In a clamp for a power semiconductor, a pack of flat spring bars is pulled down at both ends by bolts. The bolts are never quite even, so the pack has to rock at its middle while the force stays central. This part is what it rocks on.

- Force: 8 kN, at most 8.6 kN, standing for years
- Below: a mild steel pad 10 mm thick, with a 6 mm hole through its centre. Another peg fills the hole's lowest 3 mm.
- Above: hardened spring steel, flat when loaded and 18 mm wide, whose underside must lie 3 mm above the pad
- Tilt: up to 2° either way
- It must stay centred on the pad, and drop in from above by hand.
- 3,000 a year; a dry compartment, up to 100 °C

All the force passes through a small contact spot, so hardness decides the material: 42CrMo4, hardened and plated.

The top is a crown of 80 mm radius. At 8 kN on a flat steel face that gives a contact circle 3.2 mm across and a peak pressure of about 1,460 MPa, which hardened steel carries. A 20 mm radius would raise it to some 3,700 MPa. At the rim the crown slopes by nearly 6°, so a pack tilted by 2° still rests on the curve and not on an edge.

The head is 16 mm across and 3 mm high. Its underside spreads 8.6 kN over the soft pad at 50 MPa. A 5.9 mm shank, 5 mm long, centres it in the hole and stops 2 mm short of the other peg.

It is round throughout, so it is turned from bar, shank first, with the crown cut in a second set-up.

The part in OpenSCAD (millimetres):

```openscad
// Pivot.

$fn = 96;

PEG_D = 5.9;
// the pack rocks on its crown
PIVOT_D = 16;
PIVOT_H = 3;
PIVOT_CROWN_R = 80;
PIVOT_SHANK = 5;

CROWN_STEPS = 24;
crown_angle = asin(PIVOT_D / 2 / PIVOT_CROWN_R);

module pivot() {
    rotate_extrude()
        polygon(concat(
            [
                [0, -PIVOT_SHANK],
                [PEG_D / 2, -PIVOT_SHANK],
                [PEG_D / 2, 0],
                [PIVOT_D / 2, 0]
            ],
            [
                for (i = [CROWN_STEPS : -1 : 0])
                    let (a = crown_angle * i / CROWN_STEPS)
                    [PIVOT_CROWN_R * sin(a), PIVOT_H - PIVOT_CROWN_R * (1 - cos(a))]
            ]
        ));
}

pivot();
```
